We need a bracket that ties a plastic gearbox down to a deck plate, one on each side of the gearbox. Heights are from the deck's underside.

The deck is nominally 3 mm thick, but sheets vary from 2.7 to 3.3. It has a slot of 11.2 × 3.4 mm for each bracket, some closed all round, and there the bracket goes in from below. The gearbox stands on the deck with its flat side against the bracket. Two M3 screws pass through both, on the slot's centreline, at heights of 5.5 and 23 mm.

The wheel load tries to lift the gearbox, so the screws pull the bracket upward with up to 25 N, and all of it can land at one end of the slot. You have 6 mm below the deck before it spoils the ground clearance. Indoor use; 16,000 a year, at pennies each, with no screws into the deck.

The pull is always upward, so a T does the job: the stem passes up through the slot and the head hooks under the deck, with no fastener of its own. It is a flat profile, laser-cut from 3 mm clear acrylic with its holes in the same cut.

The stem is 11 mm wide, which leaves 0.2 mm of play in the slot. It ends 4.5 mm above the upper screw, with rounded corners. The head is 18 mm wide and 3 mm deep, half the room below the deck. With all 25 N on one 3.5 mm shoulder, the root sees 25 × 3.5 / 4.5 = 19 MPa, against about 70 at break. Acrylic cracks from sharp inner corners, so each one has a 0.75 mm radius relief, cut into the stem where it lies inside the deck.

The screw holes are 3.2 mm wide but 3.8 mm tall. That gives 0.4 mm up or down, so the head closes on thin and thick sheets alike.

The model, in OpenSCAD:

```openscad
// T-bracket. Stands on y = 0, where its head hooks under the deck.

$fn = 96;

sheet = 3;
stem_w = 11;
head_w = 18;
head_h = 3;
head_r = 1;
stem_over = 4.5;             // the stem's top, and the reliefs at its foot, inside the deck
stem_r = 4;
relief_r = 0.75;
bracket_hole = [3.8, 3.2];   // oblong upward, so that the head closes on a deck of 2.7 to 3.3
box_h = 22.5;
mount_pitch = 17.5;
wheel_d = 65;
axle_z = wheel_d / 2;
deck_top = axle_z - box_h / 2;
lower_z = deck_top - sheet;

axle = axle_z - lower_z;
stem_h = axle + mount_pitch / 2 + stem_over;

module stem() {
    hull() {
        translate([-stem_w / 2, 0])
            square([stem_w, stem_h - stem_r]);
        for (side = [-1, 1])
            translate([side * (stem_w / 2 - stem_r), stem_h - stem_r])
                circle(stem_r);
    }
}

module head() {
    hull() {
        translate([-head_w / 2, head_r - head_h])
            square([head_w, head_h - head_r]);
        for (side = [-1, 1])
            translate([side * (head_w / 2 - head_r), head_r - head_h])
                circle(head_r);
    }
}

// Upright slot: overall length, width
module slot(size) {
    hull()
        for (end = [-1, 1])
            translate([0, end * (size[0] - size[1]) / 2])
                circle(d = size[1]);
}

module plan() {
    difference() {
        union() {
            stem();
            head();
        }
        for (side = [-1, 1])
            translate([side * stem_w / 2, relief_r])
                circle(relief_r);
        for (end = [-1, 1])
            translate([0, axle + end * mount_pitch / 2])
                slot(bracket_hole);
    }
}

linear_extrude(height = sheet)
    plan();
```
